Three of these a year close the side of a camera crane's round chassis, so that feet and cables stay away from its steered wheels. The chassis deck is a disc of 1,054.8 mm diameter, 19 mm thick, with its underside 228 mm above the floor; each third of its edge has M6 threads at mid-thickness, at 0 and 50 deg to either side. The wheel units sweep out to a radius of 490 mm. At 0 deg, centred 155 mm above the floor, a hand must reach in, and a 46 mm cable nut sits 6 deg to one side. A curved hatch, 100 mm high and 29 deg wide, covers that place with M5 screws at 13 deg to either side. A height-adjustable floor strip is held by M5 screws 57 mm above the floor, at the same angles as the deck's threads.

This is a cover, so 3.04 mm DC01 sheet is enough. It is laser-cut flat with its opening and then rolled to the deck's radius of 527.4 mm. Each piece spans 119.8 deg, which leaves a gap of nearly 2 mm between neighbours for rolling error, and one piece can come off while the others stay.

It reaches from the deck's top down to 45 mm above the floor. The adjustable strip closes the rest to 5 mm above the floor, so the skirt itself never drags.

The opening is 76 mm high and 23 deg wide, about 212 mm: room for a hand and for the cable nut. The hatch laps it by 12 mm above and below. Three 6.6 mm holes take the deck's screws. Five 6.4 mm holes take pressed-in M5 nuts, because 3 mm of sheet holds fewer than four turns of an M5 thread.

CAD program (CadQuery, mm):

```python
"""Skirt."""

import cadquery as cq

GAUGE11 = 3.04
PLATE19 = 19.05
CLINCH = {4: 5.4, 5: 6.4}  # holes for clinch nuts
CLEAR = {3: 3.4, 4: 4.5, 5: 5.5, 6: 6.6, 8: 9, 10: 11, 12: 13.5, 16: 17.5, 20: 22}
DRUM_D = 1067
DECK_R = DRUM_D / 2 - 2 * GAUGE11
DECK_Z = 228  # underside
DECK_TOP = DECK_Z + PLATE19
SKIRT_Z, SKIRT_ARC, SKIRT_SCREWS = 45, 119.8, (-50, 0, 50)
BAND_SCREW_Z = 57
HATCH_Z = 105
HATCH_H = 100
HATCH_SCREW = 13
OPENING_H, OPENING_ARC = 76, 23


def drum_wall(radius, thickness, arc, z, high):
    """A rolled strip, outside the radius and centred on +x."""
    return (
        cq.Workplane("XZ")
        .moveTo(radius, z)
        .rect(thickness, high, centered=False)
        .revolve(arc, (0, 0, 0), (0, 1, 0))
        .rotate((0, 0, 0), (0, 0, 1), -arc / 2)
    )


def bore(body, diameter, angles, z):
    """Radial holes through the wall at each angle."""
    for angle in angles:
        tool = (
            cq.Workplane("YZ", origin=(DECK_R - 3, 0, z))
            .circle(diameter / 2)
            .extrude(GAUGE11 + 5)
            .rotate((0, 0, 0), (0, 0, 1), angle)
        )
        body = body.cut(tool)
    return body


middle = HATCH_Z + HATCH_H / 2
skirt = drum_wall(DECK_R, GAUGE11, SKIRT_ARC, SKIRT_Z, DECK_TOP - SKIRT_Z)
skirt = skirt.cut(drum_wall(DECK_R - 5, 14, OPENING_ARC, middle - OPENING_H / 2, OPENING_H))
skirt = bore(skirt, CLEAR[6], SKIRT_SCREWS, DECK_Z + PLATE19 / 2)
skirt = bore(skirt, CLINCH[5], (-HATCH_SCREW, HATCH_SCREW), middle)
skirt = bore(skirt, CLINCH[5], SKIRT_SCREWS, BAND_SCREW_Z)

result = skirt
```
